Under each load cell of a ladle car, an upright bracket plate 25 thick supports the floor across the middle of the cell's pad. The pad is 370 long and overhangs the bracket on both sides; this part holds up one overhang, from below the 12 mm floor. The cell's base is 320 long and presses with up to 470 kN at a crane landing. Its bolts come up from below at 142 from the bracket's middle and 50 to each side of the pad's centre line, on washers 50 across that may shift 7. Eighty a year.

The bolts leave a lane along the pad's centre line: a washer's edge can come within 50 − 25 − 7 = 18 of it. A single upright rib 20 thick fits that lane with 8 to spare each side for its weld.

It is a laser-cut triangle of S355, welded to bracket and floor, because the bending grows toward the bracket. It is 25 deep at the tip, which ends level with the pad, and 180 deep at the root.

If the base presses evenly, 217 kN lies beyond the bracket's face, 74 out on average: 16 kN m. The root keeps 167 of depth after its cut corner, which gives 172 MPa even without help from the floor and pad above. The corner is cut 12.5 to clear the weld between bracket and floor.

The part in CadQuery (millimetres):

```python
"""Pad rib, drawn lying flat: x runs out from the bracket's middle, and y is the height in the car, where the floor's top is at 690."""

import cadquery as cq

SKIN_T = 12
HEAVY_T = 20
THICK_T = 25
SNIPE = 25  # depth of the tip; the corner that clears a weld is cut half as far
FLOOR_Z = 690
WEB_Z1 = FLOOR_Z - SKIN_T
PAD_RIB_H = 180
PAD_SIZE = (370, 170, 25)

root, tip = THICK_T / 2, PAD_SIZE[0] / 2

rib = (
    cq.Workplane("XY")
    .polyline(
        [
            (root, WEB_Z1 - PAD_RIB_H),
            (tip, WEB_Z1 - SNIPE),
            (tip, WEB_Z1),
            (root + SNIPE / 2, WEB_Z1),
            (root, WEB_Z1 - SNIPE / 2),
        ]
    )
    .close()
    .extrude(HEAVY_T)
)

result = rib
```
